- Carries a cutting robot's wrist and its two motors. Mass here loads the shoulder directly.
- Datum: x along the roll axis, y along the bend axis, which crosses at x 835.
- Roll spindle: 80 mm diameter, ending at x 206, with ten M6 screws and a 5 mm dowel on a 65 mm circle.
- Bend bearing: 90 mm outside, 13 wide, clamped at y 75. An 80 x 5 seal lies below it; a 102 mm flange turns at y 55. Twelve M3 screws on a 97 mm circle hold the bearing's retainer. The wrist, 108 mm thick, swings below y 54.
- Motor bracket: seat at y 41, x 470 to 535, 130 wide, with four M5 screws and two 5 mm dowels. Pinion block: seat at y 75, x 738 to 774, 92 wide, with four M6 screws and two 6 mm dowels.
- Motors: 60 mm square, 140 long, behind x 470, centred at y 70.6 and reaching z ±65. The last 22 mm are a round encoder, 52 mm across.
- Six leads up to 7 mm run inside; two continue to the wrist, and four enter the case through a 30 mm hole at x 302.
- A cover closes the +y side at y 95, with fourteen M4 screws. The gears are greased.
- Zeroing: a bridge gauge needs 4 mm seats, 6 deep, at x 220 on the neck's -y side and at x 835, y 68 on the case's +z side.
- Bending at the roll joint: 500 N m.
- 60 a year.

Two rooms lie side by side: a closed tube for the leads, and an open case into which the drives drop along y. Milling that from a block would waste most of it, and 60 a year cannot repay a die. So it is sand cast in A356 with two cores, one per room, and at least 1.5° of draft on the sides of case and tube.

From x 270 to about 315 the case stands on a wider tube, so its outside there leans in toward the rim. If it widened toward the rim, as the rest of the case does, 1.5° over 55 mm would trap the upper sand by 1.4 mm. The lean adds 2.9 mm at its foot. The tube starts at x 266 with its full width of 124 mm, which already covers the neck: one that widened slowly out of the neck would leave a hollow of about 1 mm, and trap sand too. The rib, the bearing's pad and the tube's ends also have at least 1.5°.

The neck ring, 122 mm over 84 mm, sees 500,000 / 138,000 = 3.6 MPa, so casting and stiffness set the walls rather than strength. The tube has roughly 6 to 9 mm, the case 8.5 mm at the sides and 6 mm in the floor. The case's inside clears the motors by about 2.1 mm at the closest, beside their encoders, and the bracket by as much. A wall that stays as cast should keep 2 mm away, and 9 mm of wall would leave only 1.6 mm.

A rib across the case, 10 mm thick at its foot and 7 mm at the rim, with a window for the motor bracket, keeps grease away from the motors once sealant has closed the 0.1 mm seam round the bracket. Raised pads carry bracket, block and bearing, so the rest of the case's floor stays as cast inside. Its back is faced over 108 mm round the bend axis, because the 102 mm flange turns only 1 mm from it. The bearing's bore is 12.8 mm deep for a 13 mm ring, which lets a retainer clamp it. The neck has a 3 mm deep register for the spindle. The gauge seat on the case is drilled to z 57.3, because at y 68 the draft has brought the wall in to z 63.3: measured from the rim's z 64, it would be only 5.3 mm deep.

CAD program (build123d, mm):

```python
"""Forearm."""

import functools
import math
from bisect import bisect
from itertools import accumulate
from typing import NamedTuple
from build123d import *

ADD, CUT = Mode.ADD, Mode.SUBTRACT
X, Y, Z = Vector(1, 0, 0), Vector(0, 1, 0), Vector(0, 0, 1)
HERE = Location()
PITCH = {3: 0.5, 4: 0.7, 5: 0.8, 6: 1, 8: 1.25, 10: 1.5, 12: 1.75, 16: 2, 20: 2.5}
LEAD_IN = 0.5
DRAFT = 1.5
SLOT_PLAY, SLOT_TRAVEL = 0.02, 1  # a pin that only clocks a piece lies in a slot so much wider and longer than itself
NIP = 0.2
CAST_ROOM = 2  # the least gap wanted to a face that stays as cast; here from the motors' face to the bracket's pad and the rib


def facing(point, way):
    """A place whose z axis points along `way`."""
    return Location(Plane(point, Y if abs(way.X) > 0.5 else X, way))


def spots(frame, way, points):
    return [frame * facing(point, way) for point in points]


def ring(frame, pcd, count, start=0, step=None):
    """Places on a bolt circle round the frame's z axis."""
    return [frame * Rot(0, 0, start + k * (step or 360 / count)) * Pos(pcd / 2, 0) for k in range(count)]


def corners(a, b):
    return [(i * a, j * b) for i in (-1, 1) for j in (-1, 1)]


class Bolts(NamedTuple):
    """Socket screws. Their places lie in the joint face, z toward the heads; grip: what lies under a head, besides a lock washer of the thickness `washer`."""
    m: int
    length: int
    grip: float
    places: list
    washer: float = 0

    @property
    def depth(self):
        return self.length - self.grip + max(1, round(1.6 * PITCH[self.m], 1))

    def first(self, count):
        return self._replace(places=self.places[:count])

    def last(self, count):
        return self._replace(places=self.places[-count:])


class Dowels(NamedTuple):
    """Pressed pins. Their places lie in the joint face, z toward the piece that they locate; sunk: how deep they are pressed in."""
    d: int
    length: int
    sunk: float
    places: list

    @property
    def slot(self):
        """The last pin lies in a slot, along x of this place: it points at the first pin or, if there is only one, at the spigot that centres the piece."""
        first, last = self.places[0], self.places[-1]
        return last if first is last else Location(Plane(last.position, last.position - first.position, Plane(last).z_dir))


CLEAR_H = 2350
SHOULDER_OUT = 150
SHOULDER_UP = 525
UPPER_ARM_L = 790
ELBOW_UP = 250
FOREARM_L = 835
SWIVEL = 1.2
LEAN = 31.5
ELBOW_ANGLE = 109.5
BASE = Location(Plane((0, 0, CLEAR_H), Y, -Z))
TURRET = BASE * Rot(0, 0, -SWIVEL)
SHOULDER = TURRET * Pos(SHOULDER_OUT, 0, SHOULDER_UP) * Rot(0, -LEAN, 0)
ELBOW = SHOULDER * Pos(0, 0, UPPER_ARM_L) * Rot(0, -ELBOW_ANGLE, 0)
FOREARM = ELBOW * Pos(0, 0, ELBOW_UP)
J4_AXIS = FOREARM * facing((0, 0, 0), X)
J5_AXIS = FOREARM * facing((FOREARM_L, 0, 0), Y)
TURRET_R = 125
J2_BARREL_R = 118
ARM_PARTING = -110
J2_HUB, J3_HUB = (0, 110, -97, -168, 164, -128), (UPPER_ARM_L, 92, -70, -150, 144, -110)
J3_BARREL_R = 98
J4_BARREL = 178
J4_BEARING = (80, 165, 22)
J4_ENDS = (96, 206)
PASSAGE, NECK_D, NECK_X, NECK_ROOM, TUBE_END = 50, 122, (203, 290), (84, 236, 262), 605
TUBE_ROWS = [(x, -w, w, nose, 40, 3.5, 40) for x, w, nose in [(240, 62, -46), (275, 62, -58), (320, 62, -61), (450, 62, -61), (540, 62, -61), (TUBE_END, 61, -60)]]
TUBE_ENDS = [(266, 0), (268, -65), (TUBE_END - 3, -65), (TUBE_END, 45), (268, 45)]  # the tube's ends in x and y, with draft; it starts where it is already wider than the neck
TUBE_ROOM = [(x, -w, w, nose, 26, (6, 3), 10) for x, w, nose in [(250, 38, -37), (285, 47, -48), (325, 53, -53), (450, 53, -53), (540, 53, -53), (TUBE_END + 40, 53, -53)]]
CASE_X, CASE_HALF, CASE_END_R, CASE_RIM, CASE_WALL = (270, 540), 77, 64, 95, 9
CASE_TAIL = (72, 40)  # the case narrows toward the neck: over what length, and to what half width
CASE_FOOT = (38, 1.55)  # where that end stands in the tube: at what height, and how much wider on each side than at the rim
CASE_BACK, CASE_SLOPE, CASE_FLOOR = (28, 56), (585, 715), 6
BRACKET_SEAT, BLOCK_SEAT, CABLE_HOLE = 41, 75, (302, 30)
MOTOR_X = 470
BRACKET_END = 535
BRACKET_HALF = 65
BLOCK_X = (738, 774)
BLOCK_TOP = 106
BRACKET_PAD, BLOCK_PAD, J5_BOSS_D = (MOTOR_X + CAST_ROOM, -59, BRACKET_END + 2, 59), (BLOCK_X[0] - 3, -48, FOREARM_L, 48), 116
BLOCK_WING = (46, 13)
BULKHEAD, SEAM = (MOTOR_X + CAST_ROOM, MOTOR_X + 13), 0.1
WRIST_D = 108
HUB_D = 102
J5_BEARING = (60, 90, 13)
J5_SEAL = (68, 80, 5)
J5_BEARING_Y = BLOCK_SEAT + NIP - J5_BEARING[2]
J5_CLAMP_Y = BLOCK_SEAT + NIP
GAUGE_SEAT = (4, 6)
GAUGE_SEATS = {
    "Base": [facing((-148, 0, 220), -X)],
    "Turret": [facing((-TURRET_R, 0, 345), -X), facing((SHOULDER_OUT + J2_BARREL_R - 1, -60, SHOULDER_UP), X)],
    "Upper arm": [facing((0, J2_HUB[1], ARM_PARTING), Y), facing((UPPER_ARM_L, -J3_HUB[1], ARM_PARTING), -Y)],
    "Elbow housing": [facing((-J3_BARREL_R, -20, 0), -X), facing((150, -J4_BARREL / 2, ELBOW_UP), -Y)],
    "Forearm": [facing((220, -NECK_D / 2, 0), -Y), facing((FOREARM_L, 68, CASE_END_R - 0.7), Z)],
    "Wrist body": [facing((0, 39, HUB_D / 2), Z)],
    "J6 cap": [facing((-WRIST_D / 2, 0, 88.5), -X)],
    "Head adapter": [facing((-53, 0, 102), -X)],
}
J5_RETAINER = [(80, J5_CLAMP_Y), (106, J5_CLAMP_Y), (106, J5_CLAMP_Y + 4), (80, J5_CLAMP_Y + 4)]
FOREARM_BOLTS = Bolts(6, 90, 70, ring(J4_AXIS * facing((0, 0, J4_ENDS[1]), -Z), 65, 10))
FOREARM_DOWEL = Dowels(5, 16, 8, ring(J4_AXIS * Pos(0, 0, J4_ENDS[1]), 65, 1, 18))
BRACKET_SCREWS = Bolts(5, 16, 8, spots(FOREARM, Y, [(x, BRACKET_SEAT, z) for x in (492, 526) for z in (-52, 52)]))
BRACKET_DOWELS = Dowels(5, 16, 8, spots(FOREARM, Y, [(526, BRACKET_SEAT, z) for z in (-35, 35)]))
BLOCK_SCREWS = Bolts(6, 25, BLOCK_WING[1], spots(FOREARM, Y, [(sum(BLOCK_X) / 2 + x, BLOCK_SEAT, z) for x, z in corners(9, 37)]))
BLOCK_DOWELS = Dowels(6, 20, 10, spots(FOREARM, Y, [(sum(BLOCK_X) / 2, BLOCK_SEAT, z) for z in (-40, 40)]))
CASE_EDGE = [(x, CASE_HALF - CASE_WALL / 2 - (CASE_HALF - CASE_END_R) * max(0, x - CASE_X[1]) / (FOREARM_L - CASE_X[1])) for x in (365, sum(BULKHEAD) / 2, 565, 650, 735, 820)]
CASE_SCREWS = Bolts(4, 16, 8, [*(FOREARM * facing((x, CASE_RIM, side * z), Y) * Rot(0, 0, -90 * side) for x, z in CASE_EDGE for side in (-1, 1)),
                               *ring(J5_AXIS * Pos(0, 0, CASE_RIM), 2 * CASE_END_R - CASE_WALL, 2, -40, 80)])
J5_RETAINER_SCREWS = Bolts(3, 12, J5_RETAINER[2][1] - BLOCK_SEAT, ring(J5_AXIS * Pos(0, 0, BLOCK_SEAT), 97, 12, 15))


def tap_drill(m):
    return {8: 6.8, 12: 10.2}.get(m, round(m - PITCH[m], 1))


def rod(d, z0, z1, at=HERE, mode=ADD):
    """A cylinder along the z axis of one place or several."""
    with Locations(*[place * Pos(0, 0, (z0 + z1) / 2) for place in (at if isinstance(at, list) else [at])]):
        Cylinder(d / 2, abs(z1 - z0), mode=mode)


def block(x0, x1, y0, y1, z0, z1, mode=ADD):
    with Locations(((x0 + x1) / 2, (y0 + y1) / 2, (z0 + z1) / 2)):
        Box(abs(x1 - x0), abs(y1 - y0), abs(z1 - z0), mode=mode)


def outline(points, radius=0):
    """A polygon, with rounded corners if a radius is given."""
    with BuildSketch(mode=Mode.PRIVATE) as sketch:
        add(Face(Wire.make_polygon(points if Face(Wire.make_polygon(points)).normal_at().Z > 0 else points[::-1])))
        if radius:
            fillet(sketch.vertices(), radius)
    return sketch.sketch.face()


def oblong(x0, y0, x1, y1, radius=0):
    return outline([(x0, y0), (x1, y0), (x1, y1), (x0, y1)], radius)


def revolved(profile, at=HERE, mode=ADD, radius=0):
    """A body of revolution from (diameter, z) points, round the z axis of a place; radius rounds its corners off the axis."""
    face = outline([(d / 2, z) for d, z in profile])
    if radius:
        face = face.fillet_2d(radius, [v for v in face.vertices() if v.X > 0])
    add(at * Solid.revolve(Plane.XZ * face, 360, Axis.Z), mode=mode)


def seat(d, depth, at, lead=(LEAD_IN, LEAD_IN)):
    """A bore with a lead-in of that width and depth, down from a place."""
    revolved([(0, -depth), (d, -depth), (d, -lead[1]), (d + 2 * lead[0], 0), (0, 0)], at, CUT)


def local(places, frame):
    return [frame.inverse() * place for place in places]


def tapped(bolts, frame, through=0):
    """The tapped holes for these screws in the piece that stands at `frame`: blind, with the drill's hole below the thread, or through a wall."""
    places = local(bolts.places, frame)
    rod(bolts.m, -(through or bolts.depth), 0, places, CUT)
    if not through:
        rod(tap_drill(bolts.m), -bolts.depth - 3 * PITCH[bolts.m], 0, places, CUT)


def pinned(dowels, frame):
    """The reamed holes that these pins are pressed into."""
    rod(dowels.d, -dowels.sunk, 0, local(dowels.places, frame), CUT)


def located(dowels, frame, through=0):
    """The reamed hole and the slot of the piece that they locate."""
    deep = through or dowels.length - dowels.sunk + 1
    for place in local(dowels.places[:-1], frame):
        rod(dowels.d, 0, deep, place, CUT)
    slotted(dowels.d, deep, local([dowels.slot], frame))


def slotted(d, deep, places):
    with BuildSketch(*(Plane(place) for place in places)) as slots:
        SlotOverall(d + SLOT_PLAY + SLOT_TRAVEL, d + SLOT_PLAY)
    extrude(slots.sketch, deep, mode=CUT)


def gauge_seats(name):
    rod(GAUGE_SEAT[0], -GAUGE_SEAT[1], 1, GAUGE_SEATS[name], CUT)


def section(x, y0, y1, z0, z1, n, mid):
    """The outline across X at x: y0 to y1 wide at height mid, z0 to z1 high. n: 2 an ellipse, 6 nearly square, above and below mid. Both halves lean in by twice the draft."""
    y, half, edges = (y0 + y1) / 2, (y1 - y0) / 2, []
    for high, power in zip((z1 - mid, z0 - mid), n):
        if abs(high) < 1e-6:
            edges.append(Edge.make_line((x, y1, mid), (x, y0, mid)))
            continue
        lean = math.tan(math.radians(2 * DRAFT)) * abs(high)
        turns = [k * math.pi / 400 for k in range(401)]
        rise = [abs(math.sin(t)) ** (2 / power) if 0 < k < 400 else 0 for k, t in enumerate(turns)]
        fine = [Vector(x, y + (half - lean * r) * math.copysign(abs(math.cos(t)) ** (2 / power), math.cos(t)), mid + high * r) for t, r in zip(turns, rise)]
        run = [0, *accumulate((b - a).length for a, b in zip(fine, fine[1:]))]
        marks = [(bisect(run, s := run[-1] * k / 16) - 1, s) for k in range(1, 16)]
        points = [fine[0], *(fine[i] + (fine[i + 1] - fine[i]) * ((s - run[i]) / (run[i + 1] - run[i])) for i, s in marks), fine[-1]]
        ways = [Vector(0, -lean, way * high).normalized() * (run[-1] / 16) for way in (1, -1)]
        edges.append(Edge.make_spline(points, ways, parameters=list(range(17)), scale=False))
    return Wire(edges)


def row_at(rows, x):
    """The row at x, on curves that pass through the given rows and never overshoot them."""
    steps = [b[0] - a[0] for a, b in zip(rows, rows[1:])]
    rates = [[(v - u) / h for u, v in zip(a[1:5], b[1:5])] for a, b, h in zip(rows, rows[1:], steps)]
    slopes = [rates[0], *([2 * p * q / (p + q) if p * q > 0 else 0 for p, q in zip(a, b)] for a, b in zip(rates, rates[1:])), rates[-1]]
    k = min(bisect([r[0] for r in rows], x) - 1, len(steps) - 1)
    t, h, n = (x - rows[k][0]) / steps[k], steps[k], rows[k][5]
    sizes = [(1 + 2 * t) * (1 - t) ** 2 * a + t * (1 - t) ** 2 * h * p + t * t * (3 - 2 * t) * b + t * t * (t - 1) * h * q for a, b, p, q in zip(rows[k][1:5], rows[k + 1][1:5], slopes[k], slopes[k + 1])]
    return (x, *sizes, n if isinstance(n, tuple) else (n, n), rows[k][6])


def lofted(rows, span=None, wall=0):
    """A smooth solid along X through the rows; with a wall, the room inside it."""
    x0, x1 = span or (rows[0][0], rows[-1][0])
    even = [row_at(rows, x0 + (x1 - x0) * k / 19) for k in range(20)]
    return Solid.make_loft([section(x, y0 + wall, y1 - wall, z0 + wall, z1 - wall, n, (mid if not wall else (z0 + z1) / 2 + wall)) for x, y0, y1, z0, z1, n, mid in even])


def across(y):
    """A sketch plane at that y: its x is the link's x, its y the link's z, and it looks toward -y."""
    return Plane.XZ.offset(-y)


def hull(r0, r1, distance):
    """Two circles along x, joined by their tangents."""
    sine = (r0 - r1) / distance
    a, b = [lambda side, r=r, x=x: (x + r * sine, side * r * math.sqrt(1 - sine * sine)) for r, x in ((r0, 0), (r1, distance))]
    return Face(Wire([Edge.make_three_point_arc(a(1), (-r0, 0), a(-1)), Edge.make_line(a(-1), b(-1)), Edge.make_three_point_arc(b(-1), (distance + r1, 0), b(1)), Edge.make_line(b(1), a(1))]))


def case_outline(inset=0):
    """The outline of the drive case on the forearm's side, in x and z."""
    (x0, x1), half, radius = CASE_X, CASE_HALF - inset, CASE_END_R - inset
    slope = math.atan2(CASE_HALF - CASE_TAIL[1], CASE_TAIL[0])
    side = [(x0 + inset, CASE_TAIL[1] - inset * math.tan(math.pi / 4 - slope / 2)), (x0 + CASE_TAIL[0] + inset * math.tan(slope / 2), half), (x1, half)]
    with BuildSketch(mode=Mode.PRIVATE) as sketch:
        add(Pos(x1, 0) * hull(half, radius, FOREARM_L - x1))
        add(outline([*((x, -z) for x, z in side), *side[::-1]]))
        fillet(sketch.vertices().group_by(Axis.X)[1], 60 - inset)
        fillet(sketch.vertices().group_by(Axis.X)[0], 24 - inset)
    face = sketch.sketch.face()
    return face if face.normal_at().Z > 0 else -face


def case_half(inset, floor, radius):
    """The drive case from its rim down to its back; with an inset, the room in it."""
    back = [(200, CASE_BACK[0] + floor), (CASE_SLOPE[0], CASE_BACK[0] + floor), (CASE_SLOPE[1], CASE_BACK[1] + floor), (950, CASE_BACK[1] + floor)]
    side = outline([*back, (950, 120), (200, 120)])
    with BuildPart() as part:
        extrude(across(CASE_RIM) * case_outline(inset), CASE_RIM - 20, taper=DRAFT)
        extrude(side.fillet_2d(300, [v for v in side.vertices() if 200 < v.X < 950]), 100, both=True, mode=Mode.INTERSECT)
        fillet([e for e in part.edges() if e.bounding_box().max.Y < CASE_RIM - 5 and min(abs(v.Z) for v in e.vertices()) > 1 and not (e.geom_type == GeomType.LINE and abs(e.tangent_at().Z) > 0.99 and e.center().X > CASE_X[0] + 40)], radius)
    return part.part


@functools.cache
def tube_room():
    return Plane((0, 0, 0), X, Y) * lofted(TUBE_ROOM)


def case_tail():
    """The case's end over the tube: it leans in toward the rim, to let the upper sand go. Its sides run out just past the tube's edge."""
    foot, wider = CASE_FOOT
    with BuildPart() as part:
        extrude(across(foot) * case_outline(-wider), foot - CASE_RIM, taper=DRAFT)
        extrude(across(CASE_RIM + 5) * oblong(200, -64.6, 330, 64.6), CASE_RIM + 10 - foot, taper=DRAFT, mode=Mode.INTERSECT)
    return part.part


def forearm_skin(stock=0):
    """The forearm's outside as it leaves the sand, drawn along y."""
    with BuildPart() as part:
        add(Plane((0, 0, 0), X, Y) * lofted(TUBE_ROWS))
        extrude(outline(TUBE_ENDS), 100, both=True, mode=Mode.INTERSECT)
        add(case_half(0, 0, 9))
        add(case_tail())
        revolved([(0, NECK_X[0] - stock), (NECK_D, NECK_X[0] - stock), (NECK_D, NECK_X[1] - 30), (NECK_D - 24, NECK_X[1]), (0, NECK_X[1])], facing((0, 0, 0), X))
    return part.part


def bulkhead(stock=0):
    """The rib across case and cover, with the window that the motor bracket fills."""
    with BuildPart() as part:
        extrude(across(20) * oblong(BULKHEAD[0], -CASE_HALF, BULKHEAD[1], CASE_HALF), 20 - 130, taper=DRAFT)
        half = BRACKET_HALF + SEAM - stock
        block(*BULKHEAD, BRACKET_SEAT + stock, BLOCK_TOP + SEAM - stock, -half, half, CUT)
    return part.part


def case_room(stock=0):
    """The room for the wrist drive, over the pads of its bracket, its block and the J5 bearing."""
    with BuildPart() as part:
        add(case_half(CASE_WALL - 0.5, CASE_FLOOR, 3))  # so much thinner, the cast sides keep CAST_ROOM from motors and bracket
        for pad, floor, top in zip((BRACKET_PAD, BLOCK_PAD), CASE_BACK, (BRACKET_SEAT, BLOCK_SEAT)):
            extrude(across(floor + 4) * oblong(*pad, 8), floor + 4 - top - stock, taper=DRAFT, mode=CUT)
        revolved([(0, CASE_BACK[1] + 4), (J5_BOSS_D + 1, CASE_BACK[1] + 4), (J5_BOSS_D, BLOCK_SEAT + stock), (0, BLOCK_SEAT + stock)], facing((FOREARM_L, 0, 0), Y), CUT)
        add(bulkhead(stock), mode=CUT)
    return part.part


with BuildPart() as part:
    add(forearm_skin())
    add(case_room(), mode=CUT)
    add(tube_room(), mode=CUT)
    axis, wrist = facing((0, 0, 0), X), facing((FOREARM_L, 0, 0), Y)
    rod(*NECK_ROOM, axis, CUT)
    rod(PASSAGE, NECK_X[0], NECK_ROOM[1], axis, CUT)
    seat(J4_BEARING[0], J4_ENDS[1] - NECK_X[0], facing((NECK_X[0], 0, 0), -X))
    rod(CABLE_HOLE[1], 10, 50, facing((CABLE_HOLE[0], 0, 0), Y), CUT)
    seat(J5_BEARING[1], BLOCK_SEAT - J5_BEARING_Y, wrist * Pos(0, 0, BLOCK_SEAT))
    seat(J5_SEAL[1], BLOCK_SEAT - CASE_BACK[1], facing((FOREARM_L, CASE_BACK[1], 0), -Y))
    for bolts in (FOREARM_BOLTS, BRACKET_SCREWS, BLOCK_SCREWS, J5_RETAINER_SCREWS, CASE_SCREWS):
        tapped(bolts, FOREARM)
    located(FOREARM_DOWEL, FOREARM)
    pinned(BRACKET_DOWELS, FOREARM)
    pinned(BLOCK_DOWELS, FOREARM)
    gauge_seats("Forearm")

result = part.part
```
